Job: carry the two blades of a helicopter's tail rotor, which turns at 5,357 rpm, and let each blade twist about its own length.

Distances run from the rotor's axis along the blades, the same on both sides:
- Rotor shaft: 12 mm, passing through square to the blades. A 4 mm spring pin drives the hub, square to both.
- Blade grip: two ball bearings of 8 mm bore; the inner ring of the first begins at 14 mm.
- A thrust bearing of 8 mm bore ends at 39 mm. A washer and an M5 screw hold it there.
- Each blade with its grip pulls outward with about 4.5 kN and pushes sideways with 60 N, acting at 190 mm.

It works in rain and pesticide mist. 200 a year.

The bearings fix the journals at 8 mm, and that settles the material. At the root of a journal, 14 mm out, bending is 60 × 176 = 10.6 N m, or 210 MPa. The pull adds 4,500 / 50.3 = 90 MPa. Some 300 MPa in a part that never stops turning is too much for aluminium; 42CrMo4 tempered to a yield of 900 MPa carries it as a steady load, but only with a rounded root. With a sharp corner between journal and shoulder, some 0.05 mm from the tool, the stress there would rise over three times, past the yield, and a crack would let a blade go. That corner therefore has a 0.2 mm radius, the most that the bearing's own corner clears. Even so the stress there rises some 2.4 times, to about 720 MPa. That is below the yield, but does not settle fatigue: pull and push turn with the hub and are steady in a hover, yet in forward flight the push swings at every turn. With a tensile strength of 1,100 MPa and a fatigue limit of some 450 MPa, the steel bears a further 450 × (1 − 720 / 1,100) = 155 MPa each way, which is a swing of about 18 N. Whether the push keeps within that is open, so the hub must pass an endurance run on a rig, with the full pull and that swing, before any flies.

The hub is turned in one piece, 78 mm long, so the two blades' pulls meet in solid metal. The middle is 22 mm in diameter, which leaves 5 mm on each side of the 12.02 mm reamed shaft hole. A 10.4 mm shoulder stops the first bearing's inner ring without touching its outer one.

Each end is tapped M5, 12 mm deep. Around that thread 30.6 mm² remains, and the pull makes 147 MPa there. The shaft hole and the 4 mm pin hole are drilled across. Zinc plating is ruled out: 8 µm of it would bring the journals to 8.016 mm, too big for the bearings, and the plating bath can make steel this strong brittle. The hub is blackened and oiled instead, goes together with grease on the journals and in the shaft hole, and is oiled again after each wash.

CAD program (CadQuery, mm):

```python
"""Tail hub."""

import cadquery as cq

SIDES = (-1, 1)  # the hub's two ends, along z
PITCH = 0.8  # ISO 261 coarse, M5

TAIL_HUB_HALF = 39


def tail_hub_blank():
    hub = (
        cq.Workplane("XY").cylinder(2 * TAIL_HUB_HALF, 8 / 2).edges("%CIRCLE").chamfer(0.3)
        .union(cq.Workplane("XY").cylinder(2 * 14, 10.4 / 2).edges("%CIRCLE").chamfer(0.3))
        .union(cq.Workplane("XY").cylinder(2 * 12, 22 / 2).edges("%CIRCLE").chamfer(0.3))
    )
    hub = (
        hub.edges("%CIRCLE")
        .filter(lambda e: abs(e.radius() - 4) < 0.01 and abs(e.Center().z) < 15)
        .fillet(0.2)  # the journals' roots; the bearings' corners clear no more
    )

    # Tapped holes at their major diameter; the core hole is two pitches deeper.
    for hand in SIDES:
        end = cq.Workplane("XY", origin=(0, 0, hand * TAIL_HUB_HALF))
        hub = hub.cut(end.circle(5 / 2).extrude(-hand * 12))
        hub = hub.cut(end.circle((5 - PITCH) / 2).extrude(-hand * (12 + 2 * PITCH)))
    return hub


result = (
    tail_hub_blank()
    .cut(cq.Workplane("YZ").circle(12.02 / 2).extrude(50, both=True))
    .cut(cq.Workplane("XZ").circle(4 / 2).extrude(50, both=True))
)
```
